- Connection panel at the tail of a mobile base, with two sockets, an emergency stop and a power button.
- Datum: x from the centreline, y backward from the base's centre, z up from the ground.
- Body behind it: a plastic shell, upright at about y = 276 up to z = 203, then leaning forward to y = 262 at z = 246. The deck's edge is at y = 262, its top at z = 250.
- The shell has an opening 186 x 32, centred at z = 218, and screw pads at (±113, 236) and (±95, 197) for 2.9 mm tapping screws.
- Sockets: 20 body, 30 square flange, four M3 screws on a 22 square. Buttons: 16 and 19 threads. All must pass the opening and face straight back.
- Hands push plugs and buttons in daily.
- Room: x within ±140, z from 185 to 250, y up to 290. Indoors, dripping water. 400 a year.

The shell leans and the fittings need an upright face, so the panel is a hollow wedge: about 5 deep at its lower edge and 17 at the top, with its face at y = 281. Its back follows the shell, so a push on a button goes into the body along the edges.

PC-ABS is tough enough for daily plugging. Moulding gives the wedge, the holes and the screw bosses in one piece, and everything draws square to the face, so the mould needs no slides. The face is 3 thick. The side walls are 2.5 and lean by 1° for release.

The sockets sit at x = ±77, which just keeps their flanges within the opening. The buttons are at x = ±26, between them. M3 inserts set in the face take the sockets' screws.

Four bosses reach back to the shell's pads. Their screw heads are sunk 2.5. The outline narrows from 256 at the top to 200 below.

The panel's top is level with the deck's. An open joint of 0.3 between them would lead dripping water down the shell's slope into the opening, behind the sockets and buttons, and is too narrow to fill. So the panel's back above z = 246 is cut to y = 264, which leaves a joint of 2. Once the deck is on, that joint is filled with neutral-cure silicone, down to the shell at both ends, and it is filled anew whenever the deck or the panel has been off. The silicone is a non-sag alkoxy grade: over the hollow the joint has no floor, and oxime grades can crack PC-ABS.

The model, in CadQuery:

```python
"""Rear panel."""

import math
import cadquery as cq

LENGTH = 552
HEIGHT = 250
QUADRANTS = [(1, 1), (1, -1), (-1, -1), (-1, 1)]  # signs of a square's four corners
SIDES = (1, -1)
DECK_T, DECK_INSET = 4, 14
DECK_Z = HEIGHT - DECK_T
DRAFT = math.tan(math.radians(0.6))  # upright walls lean for the mould
BAND_CREASE_Z, BAND_EDGE_Z, NOSE_EDGE_Z = 203, 182, 147
LEDGE_INSET = 30
PANEL_Y, PANEL_Z, PANEL_TOP_W, PANEL_LOW_W, PANEL_T = 281, 190, 256, 200, 3
DECK_JOINT = 2  # between the deck's edge and the panel; filled with silicone once the deck is on
PANEL_SCREWS = [(side * x, z) for side in SIDES for x, z in ((113, 236), (95, 197))]
PORT_Z, SOCKET_X, BUTTON_X = 218, 77, 26
SOCKET_PITCH = 22
SOCKET_D = 20
STOP_D, POWER_D = 16, 19
CLEAR = {2.5: 2.9, 3: 3.4, 4: 4.5, 5: 5.5, 6: 6.6}


def facing_y(y):
    """A workplane that looks along +Y; its x is -X and its y is Z."""
    return cq.Workplane(cq.Plane(origin=(0, y, 0), xDir=(-1, 0, 0), normal=(0, 1, 0)))


def mirrored(half):
    """The points of one half of an outline, and their mirror images across x = 0."""
    return half + [(-x, y) for x, y in half[::-1]]


BAND_SLOPE = math.atan2(DECK_INSET - (BAND_CREASE_Z - NOSE_EDGE_Z) * DRAFT, DECK_Z - BAND_CREASE_Z)


def band_inset(z):
    return (min(z, BAND_CREASE_Z) - NOSE_EDGE_Z) * DRAFT + max(z - BAND_CREASE_Z, 0) * math.tan(BAND_SLOPE)


SOCKET_SCREWS = [(a * SOCKET_PITCH / 2, b * SOCKET_PITCH / 2) for a, b in QUADRANTS]


def panel_outline(inset):
    flare = (PANEL_TOP_W - PANEL_LOW_W) / 2 / (HEIGHT - PANEL_Z)
    edge = inset * math.hypot(1, flare)
    points = mirrored([
        (PANEL_LOW_W / 2 - edge + inset * flare, PANEL_Z + inset),
        (PANEL_TOP_W / 2 - edge - inset * flare, HEIGHT - inset),
    ])
    return (
        cq.Sketch()
        .polygon(points + points[:1])
        .vertices(">Y").fillet(3)
        .reset()
        .vertices("<Y").fillet(8 - inset)
        .reset()
    )


def panel_room():
    back = LENGTH / 2 - DECK_INSET
    return (
        facing_y(back)
        .placeSketch(panel_outline(2.5))
        .extrude(PANEL_Y - PANEL_T - back, taper=1)
        .faces(">Y").edges().fillet(PANEL_T / 2)
    )


def panel_bosses():
    """Round bosses behind the screws, with draft, doubled toward the panel's rim."""
    height = 17
    boss = cq.Solid.makeCone(
        8.5 / 2, 8.5 / 2 - 2 * DRAFT * height, height, cq.Vector(0, 0, 0), cq.Vector(0, 0, -1)
    )
    points = []
    for x, z in PANEL_SCREWS:
        points.append((x, z))
        points.append((x + math.copysign(2.5, x), z) if z > PORT_Z else (x, z - 1.5))
    return facing_y(PANEL_Y - 1).pushPoints(points).eachpoint(lambda loc: boss.moved(loc), True)


def panel_pins():
    """The screw holes, which widen toward the back."""
    pin = cq.Solid.makeCone(1.9, CLEAR[3] / 2, 17.5)
    return facing_y(PANEL_Y - 20).pushPoints(PANEL_SCREWS).eachpoint(lambda loc: pin.moved(loc), True)


def shoulder_room():
    """What the shell takes away from the panel and, above it, the deck with its joint."""
    joint = DECK_INSET - DECK_JOINT
    shoulder = [
        (LEDGE_INSET, HEIGHT + 1),
        (LEDGE_INSET, BAND_EDGE_Z),
        (band_inset(BAND_EDGE_Z), BAND_EDGE_Z),
        (band_inset(BAND_CREASE_Z), BAND_CREASE_Z),
        (band_inset(DECK_Z), DECK_Z),
        (joint, DECK_Z),
        (joint, HEIGHT + 1),
    ]
    points = [(LENGTH / 2 - inset, z) for inset, z in shoulder]
    # the crease is the second outermost corner
    profile = cq.Sketch().polygon(points + points[:1]).vertices(">>X[-2]").fillet(8).reset()
    return cq.Workplane("YZ").placeSketch(profile).extrude(PANEL_TOP_W, both=True)


def make_rear_panel():
    """A wedge that lies on the shell's shoulder and carries the sockets and buttons."""
    back = LENGTH / 2 - DECK_INSET + 0.3
    return (
        facing_y(back)
        .placeSketch(panel_outline(0))
        .extrude(PANEL_Y - back, taper=1)
        .faces(">Y").edges().fillet(2)
        .cut(panel_room())
        .union(panel_bosses())
        .cut(shoulder_room())
        .cut(panel_pins())
        .copyWorkplane(facing_y(PANEL_Y))
        .pushPoints(PANEL_SCREWS).hole(6, 2.5)
        .pushPoints(mirrored([(SOCKET_X, PORT_Z)])).hole(SOCKET_D + 0.5, PANEL_T)
        .pushPoints(mirrored([(SOCKET_X + x, PORT_Z + z) for x, z in SOCKET_SCREWS]))
        .hole(4, PANEL_T)  # heat-set inserts M3
        .pushPoints([(-BUTTON_X, PORT_Z)]).hole(STOP_D + 0.3, PANEL_T)
        .pushPoints([(BUTTON_X, PORT_Z)]).hole(POWER_D + 0.3, PANEL_T)
    )


result = make_rear_panel()
```
